A servo motor drives one axis of a robot's wrist through a spur pair. This is the small gear on its shaft.

- Datum: the motor's flange face; heights run out along the shaft.
- Shaft: 22 mm, from a shoulder at 5 to its end at 48, with a 6 × 6 × 32 mm key and an M8 thread in the end.
- Mating wheel: module 2, 71 teeth, 20° pressure angle, 98 mm away. Its teeth run from 52 to 68.
- The motor is fitted with its pinion on, through a 68 mm hole.
- Torque: 9.5 N m rated, 22.4 N m peak, reversing; up to 4,000 rpm.
- Grease lubricated. Play shows at the robot's tool.
- Quantity: 120 a year.

The mating wheel starts 4 mm beyond the shaft's end. So the pinion is a long sleeve: it grips the shaft from 5 to 48 and carries its teeth on to 52 to 68.

The 98 mm centre distance leaves 27 teeth. Over the tips that is 58 mm, which passes the 68 mm hole with 5 mm all round.

Peak tooth force is 22.4 / 0.027 = 830 N, or about 550 MPa of contact pressure on a 16 mm face. With constant reversing that calls for hard flanks. The gear is 16MnCr5, turned, hobbed and case-hardened, then ground in the bore and on the flanks to keep play small.

The hub is 36 mm across, which leaves 4.2 mm over the keyway. The 22.02 mm bore slides on the shaft, and an M8 × 45 screw in the shaft's end can draw the pinion against the shoulder. Its head would drop into the open bore, so it bears on a washer, 28 mm across and 6 mm thick, on the pinion's end face at 68.

CAD program (FreeCAD, mm):

```python
"""Bend pinion."""

import FreeCAD as App
import Part
from FreeCAD import Vector
from math import acos, cos, pi, radians, sin, tan

Z = Vector(0, 0, 1)
LEAD_IN = 0.5

BACKLASH = 0.035
PRESSURE = radians(20)
ROOT_FILLET = [(1.15, 0.41), (1.25, 0.22)]  # depth and half width of the gap, in modules


def half_tooth(module, teeth, r, play=BACKLASH):
    """Half the angle that an involute tooth takes at radius r."""
    slope = acos(min(module * teeth / 2 * cos(PRESSURE) / r, 1))
    return (pi / 2 - play) / teeth + tan(PRESSURE) - PRESSURE - tan(slope) + slope


def tooth_gap(module, teeth, z):
    """The gap that follows the tooth on +x."""
    pitch = module * teeth / 2
    foot, tip, middle = max(pitch * cos(PRESSURE), pitch - module), pitch + 1.1 * module, pi / teeth

    def at(r, angle):
        return Vector(r * cos(angle), r * sin(angle), z)

    near, far = ([at(r, middle + side * (middle - half_tooth(module, teeth, r))) for r in (foot, (foot + tip) / 2, tip)] for side in (-1, 1))
    near_root, far_root = ([at(pitch - down * module, middle + side * wide * module / (pitch - module)) for down, wide in ROOT_FILLET] for side in (-1, 1))
    top = at(tip + module, middle)
    curves = [
        Part.Arc(*near),
        Part.LineSegment(near[2], top),
        Part.LineSegment(top, far[2]),
        Part.Arc(*far[::-1]),
        Part.Arc(far[0], *far_root),
        Part.LineSegment(far_root[1], near_root[1]),
        Part.Arc(near_root[1], near_root[0], near[0]),
    ]
    return Part.Face(Part.Wire([c.toShape() for c in curves]))


SHOULDER = 5
WRIST_MODULE = 2
SLOW_TEETH = 27
BEND_FACE = (52, 68)
HUB = 36

# DIN 6885 A key on a shaft along z, on its +x side
KEY_SHAFT, KEY_WIDTH, KEY_HEIGHT, KEY_DEPTH = 22, 6, 6, 3.5
KEY_TOP = KEY_SHAFT / 2 - KEY_DEPTH + KEY_HEIGHT + 0.3
PINION_BORE = KEY_SHAFT + 0.02

# The turned section (radius, height) with its outside corners chamfered
bore, hub, tip = PINION_BORE / 2, HUB / 2, WRIST_MODULE * (SLOW_TEETH + 2) / 2
low, high = BEND_FACE
c = LEAD_IN
section = [
    (bore + c, SHOULDER), (hub - c, SHOULDER), (hub, SHOULDER + c),
    (hub, low),
    (tip - c, low), (tip, low + c),
    (tip, high - c), (tip - c, high),
    (bore + c, high), (bore, high - c),
    (bore, SHOULDER + c),
]
profile = Part.Face(Part.makePolygon([Vector(r, 0, z) for r, z in section + section[:1]]))

# Start the revolution in a tooth gap, so that its seam splits no tooth
profile.rotate(Vector(), Z, 180 / SLOW_TEETH)
blank = profile.revolve(Vector(), Z, 360)

keyway = Part.makeBox(KEY_TOP, KEY_WIDTH, high - SHOULDER, Vector(0, -KEY_WIDTH / 2, SHOULDER))
gap = tooth_gap(WRIST_MODULE, SLOW_TEETH, low).extrude(Vector(0, 0, high - low))
gaps = [gap.rotated(Vector(), Z, 360 * k / SLOW_TEETH) for k in range(SLOW_TEETH)]

result = blank.cut(keyway).cut(gaps)
Part.show(result)
```
